A two-bladed carbon propeller needs a clamp on top of its hub that also carries the spinner. The datum is the hub's flat top, 40 mm across, with a 10 mm bore. Four M4 screws on a 30 mm circle, at 45° to the blades, come down through the clamp and the 16 mm hub into the motor's cap. The cap's outer face lies 25 mm below the datum. The blade roots are 28 mm wide. The spinner is 76 mm across outside and 74.5 mm inside at its rim, which sits 6.5 mm above the datum; a post in its middle is held by an M4 screw from below. Thrust pulls up with 170 N, torque peaks at 6.5 N m, and the rotor turns at up to 4,500 rpm outdoors. 144 are needed a year.

Thrust lifts the propeller against this part, so the 170 N pass through it into the four screws. At a radius of 15 mm the peak torque is 108 N a screw. That is light work for 6061, and milling keeps it true enough to spin at 4,500 rpm.

A boss, 38 mm across and 5 mm high, presses on the hub and keeps the disc above the blades. The disc is 3 mm thick and 76 mm across, like the spinner's rim. Its upper half is cut down to 73.4 mm: the rim rests on the step and is centred within about half a millimetre.

Four 6 mm posts flank the blade roots, 6 mm away from them. They end 4 mm above the motor's cap, so that they take none of the clamping force. Four 14 mm windows, evenly spaced, take out weight without upsetting the balance. The central hole is for the post's screw.

The model, in build123d:

```python
"""Hub yoke. Its boss clamps the propeller's hub, through which the four screws pass. The posts flank the blade roots and end clear of the motor's cap, so that they take none of the clamping. z = 0 is the disc's underside, 5 mm above the hub's flat top."""

from math import cos, radians, sin
from build123d import *

CLEAR = {3: 3.4, 4: 4.5, 5: 5.5, 6: 6.6, 8: 9.0}
PROP_CIRCLE = 30
YOKE_D, YOKE_T, YOKE_STEP_D, YOKE_STEP, YOKE_BOSS = 76, 3, 73.4, 1.5, (38, 5)
YOKE_POST_D, YOKE_POST_L, YOKE_POST_AT = 6, 26, (20, 23)
YOKE_WINDOW_D, YOKE_WINDOW_R = 14, 27.5
ON = (Align.CENTER, Align.CENTER, Align.MIN)
UNDER = (Align.CENTER, Align.CENTER, Align.MAX)
CUT = Mode.SUBTRACT
SIDES = (1, -1)


def polar(r, azimuth):
    return r * cos(radians(azimuth)), r * sin(radians(azimuth))


def holes(places, d, depth):
    """Cuts a hole down from each place."""
    with Locations(*places):
        Cylinder(d / 2, depth, align=UNDER, mode=CUT)


def through(points, d):
    """Cuts holes along z through a flat piece."""
    holes([Pos(x, y, 10) for x, y in points], d, 20)


PROP_SCREWS = [polar(PROP_CIRCLE / 2, a) for a in range(45, 360, 90)]
YOKE_POSTS = [(x * YOKE_POST_AT[0], y * YOKE_POST_AT[1]) for x in SIDES for y in SIDES]
YOKE_WINDOWS = [polar(YOKE_WINDOW_R, a) for a in range(0, 360, 90)]

with BuildPart() as piece:
    Cylinder(YOKE_D / 2, YOKE_T - YOKE_STEP, align=ON)
    Cylinder(YOKE_STEP_D / 2, YOKE_T, align=ON)
    Cylinder(YOKE_BOSS[0] / 2, YOKE_BOSS[1], align=UNDER)
    with Locations(*YOKE_POSTS):
        Cylinder(YOKE_POST_D / 2, YOKE_POST_L, align=UNDER)
    through([*PROP_SCREWS, (0, 0)], CLEAR[4])
    through(YOKE_WINDOWS, YOKE_WINDOW_D)

result = piece.part
```
